Wanted: the port propeller for a survey boat that works at 1 m/s and sprints at 5 m/s, where it must give about 44 N. The motor is flooded and its outside turns. The rotor is 37 mm across and ends 45 mm aft of the motor's flange, which is the datum, and the end of the 5 mm shaft stands 5 mm further aft. A clip on the shaft, 7 mm across, stands 0.7 mm proud of the rotor's end.

The rotor's end has two M3 threads opposite each other at 10 mm radius and four 5 mm water holes at 11 mm radius, one 60 degrees to either side of each thread, which must stay open. It gives 0.5 N m continuously and 0.95 N m at peak, at up to 7,000 rpm. A fixed guard of 74 mm bore surrounds it from 2 to 34 mm aft. Turning clockwise as seen looking aft, it must drive ahead; standing thrust reaches 110 N. Forty a year, in silty and salt water.

Twisted blades on a thin cup are awkward to machine, and 40 a year don't pay for a mould, so it is printed in PA12 and sealed with epoxy.

The hub is a cup that slips over the rotor with 0.2 mm of room and a 1.8 mm wall. This puts the blades round the motor, inside the guard. Two M3 screws clamp a 5 mm floor to the rotor's end; at 0.95 N m each takes 48 N. Four 5 mm holes carry the motor's water out through the tail cone.

Three left-handed blades reach 72 mm, 1 mm inside the guard. Their pitch is 68 mm: 7,000 rpm advances 7.9 m/s, which leaves slip to make thrust at 5 m/s.

At the hub a blade is about 24 mm long and 3 mm thick. A third of 110 N, acting some 8.5 mm out, gives about 15 MPa. The thrust at 5 m/s is to be tested.

CAD program (CadQuery, mm):

```python
"""Port propeller."""

import math
import cadquery as cq

PROP_D = 72
PROP_PITCH = 68
HUB_D = 41


def posts(d, points, z0, z1):
    return cq.Workplane("XY", origin=(0, 0, z0)).pushPoints(points).circle(d / 2).extrude(z1 - z0)


PROP_SCREWS = [(-10, 0), (10, 0)]
FLOW_HOLES = [(11 * math.cos(math.radians(a)), 11 * math.sin(math.radians(a))) for a in (60, 120, 240, 300)]  # water runs through the motor and out at the hub
ROTOR_END = 45

sections = [
    cq.Workplane("YZ", origin=(radius, 0, 20))
    .ellipse(chord / 2, thick / 2, rotation_angle=-math.degrees(math.atan(PROP_PITCH / (2 * math.pi * radius))))
    .val()
    for radius, chord, thick in ((16, 20, 3.4), (23, 27, 2.8), (30, 28, 2.2), (PROP_D / 2 + 1, 17, 1.6))
]
blade = (
    cq.Workplane(obj=cq.Solid.makeLoft(sections))
    .intersect(cq.Workplane("XY").cylinder(100, PROP_D / 2))
    .cut(posts(38, [(0, 0)], 0, 40))
)

part = (
    cq.Workplane("XZ")
    .polyline([(0, 72), (0, 51), (2.6, 51), (2.6, 46.5), (4.2, 46.5), (4.2, ROTOR_END), (18.7, ROTOR_END), (18.7, 1), (HUB_D / 2, 1), (HUB_D / 2, 46)])
    .radiusArc((0, 72), -32)
    .close()
    .revolve(360, (0, 0), (0, 1))
)
for angle in (0, 120, 240):
    part = part.union(blade.rotate((0, 0, 0), (0, 0, 1), angle))

part = (
    part.cut(posts(3.4, PROP_SCREWS, 44, 60), clean=False)
    .cut(posts(6, PROP_SCREWS, ROTOR_END + 5, 80), clean=False)
    .cut(posts(5, FLOW_HOLES, ROTOR_END - 1, 80), clean=False)
)

result = part
```
